Each foot of a rail-travelling portal is a welded box over two wheels. This is the box's wall toward the middle of the machine. Lengths run from the foot's middle, heights from the floor.

- Wheel bearings: housings with a 140 mm spigot and six M10 screws on a 172 mm circle, at ±775, height 652. The screws come from outside; the inside cannot be reached for nuts.
- Top plate: 1000 mm long, underside at 1240.
- End plates close the foot at ±1200 up to 770, then slope in to ±500 at 1190.
- Drive: the screws between its motor and gearbox, at 175 and height 667, must be reached by hand. A 150 mm square cover closes the way, on four M6 at 124 mm square. The screws are four M8 with their heads up. Gearbox and motor are 120 mm square and stand 7 mm behind this wall. The drive comes out whole through the opposite wall, by an opening 260 mm long and 500 mm high, centred at 175 and height 780.
- Limit switch bracket: two M8 screws at 950 and 1050, height 560.
- Load: 18 kN down, shared by the two housings.
- 40 a year; edges are handled.

One flat S235 plate, laser-cut, gives the outline and every opening in one step. The outline follows the end plates, with its corners rounded to suit their bends, and its lower edge lies at 440.

The thickness comes from the threads. The housing screws have no nuts, and 12 mm of plate gives M10 a grip of 1.2 diameters. Load asks for far less: 9 kN on a 140 × 12 mm seat is 5 MPa.

The housing holes are 140.5 mm, so the spigots enter a welded box that is slightly out of line. The access opening is 130 mm wide and 100 mm high with 10 mm corners, centred at 175 and height 715. Its cover is centred on it and laps it by 10 mm at the sides; the cover's threads lie above and below it, behind 9 mm of plate.

The opening's height comes from the key. The motor screws' heads are 8 mm high and end at 675. A 100 mm opening centred at 625 ends level with them, so no key can enter them from above, and the drive, 7 mm behind the wall, leaves no way for a hand. From 665 to 765 the opening leaves 90 mm over the heads; the short arm of a 6 mm key takes under 40, and its long arm comes out through the wall.

The width comes from the key's swing. The screws stand 51 mm either side of the drive's middle, just beyond the edge of a 100 mm opening, and 28 mm behind this wall's outer face. Half of 130 mm leaves 14 mm beside them, or 10 mm past half the key: 20 degrees one way. The motor's corners are cut back over the screws, which gives 45 degrees the other way. Together that is 65 degrees, and a hexagon needs 60.

This serves the two screws next to this wall. The other two face the opening in the opposite wall, which rises 355 mm above the heads, leaves 70 mm on either side of the motor and lets the whole drive out.

The bracket's holes are 9 mm clear, with a second pair at the other end. All holes go straight through, so the plate serves on either foot. Edges get a 0.3 mm break.

CAD program (FreeCAD, mm):

```python
"""Foot side."""

import math
import FreeCAD as App
import Part
from FreeCAD import Vector

CLEAR = {3: 3.4, 4: 4.5, 5: 5.5, 6: 6.6, 8: 9, 10: 11, 12: 13.5, 16: 17.5, 20: 22}
EDGE = 0.3  # break on the cut edges that a hand meets
SIDES = (-1, 1)
PAD_T = 10
FLANGE_T = 15
WEB_H = 300
SOLE_TOP = PAD_T + FLANGE_T
BED_H = SOLE_TOP + WEB_H + FLANGE_T
RAIL_H = 152
RAIL_TOP = BED_H + RAIL_H
LIMIT_Y = 1000
FOOT_L = 2400
FOOT_TOP_L = 1000
FOOT_Z, KNEE_Z, NECK_Z, FOOT_TOP_Z = 440, 770, 1190, 1240
SIDE_T, NOSE_T, NOSE_R = 12, 8, 10
WHEELBASE = 1550
WHEEL_D = 320
AXLE_Z = RAIL_TOP + WHEEL_D / 2
CUP_SPIGOT = 140
CUP_PCD = 172
HATCH_Y = 175
HATCH_Z = 715  # the opening reaches 90 above the heads of the motor screws, so that a key can enter them
HATCH_HOLE = (130, 100)  # wide enough for the key's swing
HATCH_SCREWS = 124
SIDE_HOLES = (-50, 50)
SIDE_HOLE_Z = 560
DUCT_D = 50


def ring(count, pcd):
    """Points on a bolt circle; they straddle +x."""
    angles = [math.radians(180 / count + 360 * k / count) for k in range(count)]
    return [(pcd / 2 * math.cos(a), pcd / 2 * math.sin(a)) for a in angles]


def corners(dx, dy, at=(0, 0)):
    return [(at[0] + a * dx / 2, at[1] + b * dy / 2) for a in SIDES for b in SIDES]


def outline(points):
    """A polygon; a third value rounds that corner."""
    spots = [Vector(p[0], p[1], 0) for p in points]
    arcs, starts, ends = [], [], []
    for i, p in enumerate(points):
        corner = spots[i]
        if len(p) == 3:
            radius = p[2]
            back = (spots[i - 1] - corner).normalize()
            ahead = (spots[(i + 1) % len(spots)] - corner).normalize()
            half_angle = back.getAngle(ahead) / 2
            reach = radius / math.tan(half_angle)
            middle = corner + (back + ahead).normalize() * (radius / math.sin(half_angle) - radius)
            starts.append(corner + back * reach)
            ends.append(corner + ahead * reach)
            arcs.append(Part.Arc(starts[-1], middle, ends[-1]).toShape())
        else:
            starts.append(corner)
            ends.append(corner)
            arcs.append(None)
    edges = []
    for i, arc in enumerate(arcs):
        if arc:
            edges.append(arc)
        edges.append(Part.LineSegment(ends[i], starts[(i + 1) % len(starts)]).toShape())
    return Part.Face(Part.Wire(edges))


def slab(points, amount):
    """Extrudes the polygon through a list of points."""
    return outline(points).extrude(Vector(0, 0, amount))


def rectangle(w, h, radius, at=(0, 0)):
    return [(at[0] + a * w / 2, at[1] + b * h / 2, radius) for a, b in ((-1, -1), (1, -1), (1, 1), (-1, 1))]


def drill(sheet, spots, d, depth):
    return sheet.cut([Part.makeCylinder(d / 2, depth, Vector(x, y, 0)) for x, y in spots])


def break_edges(sheet, t, size):
    """Chamfers the cut edges on both faces of a sheet t thick, but not the screw holes."""
    flat = [e for e in sheet.Edges if abs(e.CenterOfMass.z - t / 2) > t / 4]
    return sheet.makeChamfer(size, [e for e in flat if not e.isClosed() or e.Curve.Radius > DUCT_D / 2])


WHEELS_Y = (-WHEELBASE / 2, WHEELBASE / 2)
NOSE_PATH = [(FOOT_L / 2, FOOT_Z), (FOOT_L / 2, KNEE_Z), (FOOT_TOP_L / 2, NECK_Z), (FOOT_TOP_L / 2, FOOT_TOP_Z)]


def side_plate(at, opening, spots):
    """x lies along the bed, y is the height; it serves on either hand."""
    half = [NOSE_PATH[0], (*NOSE_PATH[1], NOSE_R + NOSE_T), (*NOSE_PATH[2], NOSE_R), NOSE_PATH[3]]
    plate = slab(half + [(-p[0], *p[1:]) for p in half[::-1]], SIDE_T)
    for y in WHEELS_Y:
        plate = drill(plate, [(y, AXLE_Z)], CUP_SPIGOT + 0.5, SIDE_T)
        plate = drill(plate, [(y + a, AXLE_Z + b) for a, b in ring(6, CUP_PCD)], 10, SIDE_T)
    plate = plate.cut(slab(rectangle(*opening, 10, at), SIDE_T))
    return drill(plate, [(at[0] + y, at[1] + z) for y, z in spots], 6, SIDE_T)


part = side_plate((HATCH_Y, HATCH_Z), HATCH_HOLE, corners(HATCH_SCREWS, HATCH_SCREWS))
part = drill(part, [(s * LIMIT_Y + y, SIDE_HOLE_Z) for s in SIDES for y in SIDE_HOLES], CLEAR[8], SIDE_T)

result = break_edges(part, SIDE_T, EDGE)
Part.show(result)
```
